We need the moving link of a double-break contact, 60,000 a year. It joins two fixed contacts and carries 20 A.

Datum: the middle of its inner face. Round silver-nickel tips, 4 mm across, get welded to this face 5.2 either side of the middle. A plastic follower pushes on the same face at the middle. Its pushing face is 3.8 long, and its two prongs, 3.8 long and 5.0 apart, straddle the part and must locate it lengthwise as well. A compression spring, 4.4 outside and 3.5 inside, presses on the outer face and has to stay centred.

The chamber is 15.2 long and 6.8 deep. Spring force is 4.3 N closed and 7.4 N open. If a tip sticks, the follower pushes harder: tell us what the part can stand before it bends.

Current and cost settle the material: ETP copper, half-hard (R290), blanked from 1.2 mm strip and flashed with silver once the tips are on.

The plate is 14.8 x 6, which leaves 0.2 at each end of the chamber and 0.2 of copper beyond each tip. A waist 4.8 wide and 4 long takes the follower's prongs, with 0.1 of play each way. It is the narrowest section: 4.8 x 1.2 = 5.8 mm², or 3.5 A/mm². Each shoulder of the waist is a step of 0.6, with a radius of 0.2 inside and 0.3 outside, which leaves 0.1 straight between them. An outer radius of 0.5 would need 0.2 + 0.5 = 0.7, and the outline would fold back by 0.1, which no blanking tool can follow.

The spring sits round a peg 2.4 across and 0.6 high. The peg is half-sheared from the strip, so it needs no extra piece, and the dimple it leaves faces the follower.

When both tips stick, each bends the waist over 5.2 - 1.9 = 3.3 mm. At 250 MPa, the strip's yield, a plain waist would stand 250 x 4.8 x 1.2² / 6 / 3.3 = 87 N a tip. But the half-sheared peg sits where the bending is greatest, and hangs on by only half the strip's thickness. Counting just the 4.8 - 2.4 = 2.4 of copper beside it, the limit to work to is 250 x 2.4 x 1.2² / 6 / 3.3 = 44 N a tip. The part frees a light weld; a hard one bends it.

The model, in CadQuery:

```python
"""Bridge."""

import math

import cadquery as cq

STRIP = 1.2
BRIDGE_L, BRIDGE_W, WAIST, PEG_D, PEG_H = 14.8, 6, 4.8, 2.4, 0.6
GUIDE_Y = 2
BRIDGE_END = [(WAIST / 2, GUIDE_Y, 0.2), (BRIDGE_W / 2, GUIDE_Y, 0.3), (BRIDGE_W / 2, BRIDGE_L / 2, 1.5)]
BRIDGE_HALF = BRIDGE_END + [(-x, y, r) for x, y, r in BRIDGE_END[::-1]]
BRIDGE_BLANK = BRIDGE_HALF + [(-x, -y, r) for x, y, r in BRIDGE_HALF]


def outline(corners):
    """Sketches a polygon with rounded corners."""
    points = [cq.Vector(x, y, 0) for x, y, _ in corners]
    line = cq.Workplane("XY")
    for i, (x, y, r) in enumerate(corners):
        corner = points[i]
        # all corners are square, so each arc starts and ends r from its corner
        back = (points[i - 1] - corner).normalized() * r
        ahead = (points[(i + 1) % len(points)] - corner).normalized() * r
        start, end = corner + back, corner + ahead
        middle = corner + (back + ahead) * (1 - math.sqrt(0.5))
        line = line.lineTo(start.x, start.y) if i else line.moveTo(start.x, start.y)
        line = line.threePointArc((middle.x, middle.y), (end.x, end.y))
    return line.close()


# half-sheared peg for the spring
peg = cq.Workplane("XY").workplane(offset=STRIP).circle(PEG_D / 2).extrude(PEG_H)
recess = cq.Workplane("XY").circle(PEG_D / 2).extrude(PEG_H)

result = outline(BRIDGE_BLANK).extrude(STRIP).union(peg).cut(recess)
```
